Design the hollow rotor shaft of a robot joint: 3,000 rpm, 3 N m peak, with axial thrust from the gear. Distances run from its front end.
- Gear cam: 35.02 bore, from 0 to 6, against the front bearing; six M2.5 screws on a 31 circle, reaching 4 in.
- Bearings: 35 × 47 × 7 from 6 to 13, located axially; 30 × 42 × 7 from 55.5 to 62.5.
- Oil seal for a 37 shaft, from 17.5 to 21.5.
- Magnet rotor: 44 bore, 13 long, from 28, bonded.
- Brake hub: 30.04 bore, from 45.5 to 55.5, with a 4 × 4 × 8 key centred at 50.5, sunk 2.5. It transmits up to 2.9 N m.
- Encoder ring carrier: on the rear end at 65.7, piloting on 30, three M2 screws on a 26 circle, reaching 3.2 in.
- Inside runs a slow tube, 21 across. A 21 × 27 × 4 seal against it sits in the shaft's front mouth.
- 1,000 a year.

A seal on 37 at 3,000 rpm rubs at π × 0.037 × 50 = 5.8 m/s, so its track must be hard and ground. 42CrMo4 hardens well and also holds small threads in thin walls. The shaft is turned with grinding stock, the key seat and threads are cut soft, the seal land is hardened, and the journals are ground in one holding.

The diameters rise from both ends to a 48 collar, so every part goes on from its own side. The step from 35 to 37 takes the gear's forward thrust against the front bearing, which the cam holds from the other side. The rotor stops on the collar, on a 43.94 seat with 0.06 for the bond. A 36 shoulder locates the brake hub, and the rear bearing follows it. Both journals are 0.01 over size, for a light press.

The bore is 22, 0.5 clear of the tube all round. Under the key seat 1.5 of wall remains. The tightest place is the nose: the M2.5 threads leave 0.75 to the seal's seat and 0.75 to the outside.

The model, in OpenSCAD:

```openscad
// Motor shaft.

$fn = 96;
eps = 0.01;

SEAM = 0.3;
LEAD = 0.5;
PITCH = [[2, 0.4], [2.5, 0.45], [3, 0.5], [4, 0.7]];
TAP_DRILL = [[2, 1.6], [2.5, 2.05], [3, 2.5], [4, 3.3]];
BOND = 0.06;
TIGHT = 0.01;
CAM_SCREW_R = 15.5;
CAM_SCREWS = [0:60:300];
FRONT_BEARING = [35, 47, 7];
REAR_BEARING = [30, 42, 7];
SHAFT_SEAL = [37, 47, 4];
TUBE_SEAL = [21, 27, 4];
Z_FRONT_BEARING = 25.5;
Z_REAR_BEARING = 75;
STACK_L = 12;
ROTOR_BORE = 44;
ROTOR_L = 13;
Z_STATOR = 48;
Z_ROTOR = Z_STATOR - (ROTOR_L - STACK_L) / 2;
Z_SHAFT = 19.5;
SHAFT_L = 65.7;
SHAFT_BORE = 22;
ROTOR_STOP = 2.5;
RUN_OUT = 1.2;
// DIN 6885 A
KEY_W = 4;
KEY_L = 8;
KEY_SEAT = 2.5;
CAM_THREAD = 5;
CARRIER_THREAD = 4;
HUB_L = 10;
HUB_BOSS_D = 36;
Z_HUB = Z_REAR_BEARING - HUB_L;
KEY_AT = Z_HUB + HUB_L / 2 - Z_SHAFT;
CARRIER_SCREW_R = 13;
CARRIER_SCREWS = [60, 180, 300];
FRONT_JOURNAL = FRONT_BEARING[0] + TIGHT;
REAR_JOURNAL = REAR_BEARING[0] + TIGHT;
FRONT_SHOULDER = Z_FRONT_BEARING + FRONT_BEARING[2] - Z_SHAFT;
ROTOR_AT = Z_ROTOR - Z_SHAFT;
HUB_AT = Z_HUB - Z_SHAFT;

// Corners as [diameter, z, chamfer]: up the outside, back down the inside.
SHAFT_SECTION = [
    [FRONT_JOURNAL, 0, SEAM],
    [FRONT_JOURNAL, FRONT_SHOULDER, 0],
    [SHAFT_SEAL[0], FRONT_SHOULDER, SEAM],
    [SHAFT_SEAL[0], ROTOR_AT - ROTOR_STOP, RUN_OUT],
    [48, ROTOR_AT - ROTOR_STOP, SEAM],
    [48, ROTOR_AT, 0],
    [ROTOR_BORE - BOND, ROTOR_AT, 0.4],
    [ROTOR_BORE - BOND, ROTOR_AT + ROTOR_L, LEAD],
    [HUB_BOSS_D, ROTOR_AT + ROTOR_L, LEAD],
    [HUB_BOSS_D, HUB_AT, SEAM],
    [REAR_JOURNAL, HUB_AT, 0],
    [REAR_JOURNAL, SHAFT_L, SEAM],

    [SHAFT_BORE, SHAFT_L, 0],
    [SHAFT_BORE, TUBE_SEAL[2], 0],
    [TUBE_SEAL[1], TUBE_SEAL[2], 0],
    [TUBE_SEAL[1], 0, SEAM]
];

function corner(p) = [p[0] / 2, p[1]];
function toward(a, b, distance) = a + (b - a) / norm(b - a) * distance;

// The outline of a turned section as [radius, z], with the chamfers cut.
function contour(section) = let (n = len(section)) [
    for (k = [0:n - 1])
        let (here = corner(section[k]),
             before = corner(section[(k + n - 1) % n]),
             after = corner(section[(k + 1) % n]),
             c = section[k][2])
        each c > 0 ? [toward(here, before, c), toward(here, after, c)] : [here]
];

// Places on a circle, each with its x pointing outward.
module spots(r, angles, z = 0) {
    for (a = angles)
        rotate(a) translate([r, 0, z]) children();
}

// The same places, for holes and screws that enter from the front.
module from_front(r, angles, z = 0) {
    spots(r, angles, z) rotate([180, 0, 0]) children();
}

function drill_depth(d, thread) = thread + 2 * lookup(d, PITCH);

// A blind thread, with the tap drill running on beneath it.
module tapped_hole(d, thread) {
    depth = drill_depth(d, thread);
    translate([0, 0, -thread]) cylinder(d = d, h = thread + eps);
    translate([0, 0, -depth]) cylinder(d = lookup(d, TAP_DRILL), h = depth + eps);
}

// A round-ended keyway, lying along the shaft and cut outward from its floor.
module keyway() {
    translate([REAR_BEARING[0] / 2 - KEY_SEAT, 0, KEY_AT])
        rotate([90, 0, 90])
            linear_extrude(KEY_W)
                hull()
                    for (side = [-1, 1])
                        translate([0, side * (KEY_L - KEY_W) / 2]) circle(d = KEY_W);
}

module shaft() {
    difference() {
        rotate_extrude() polygon(contour(SHAFT_SECTION));
        keyway();
        from_front(CAM_SCREW_R, CAM_SCREWS) tapped_hole(2.5, CAM_THREAD);
        spots(CARRIER_SCREW_R, CARRIER_SCREWS, SHAFT_L) tapped_hole(2, CARRIER_THREAD);
    }
}

shaft();
```
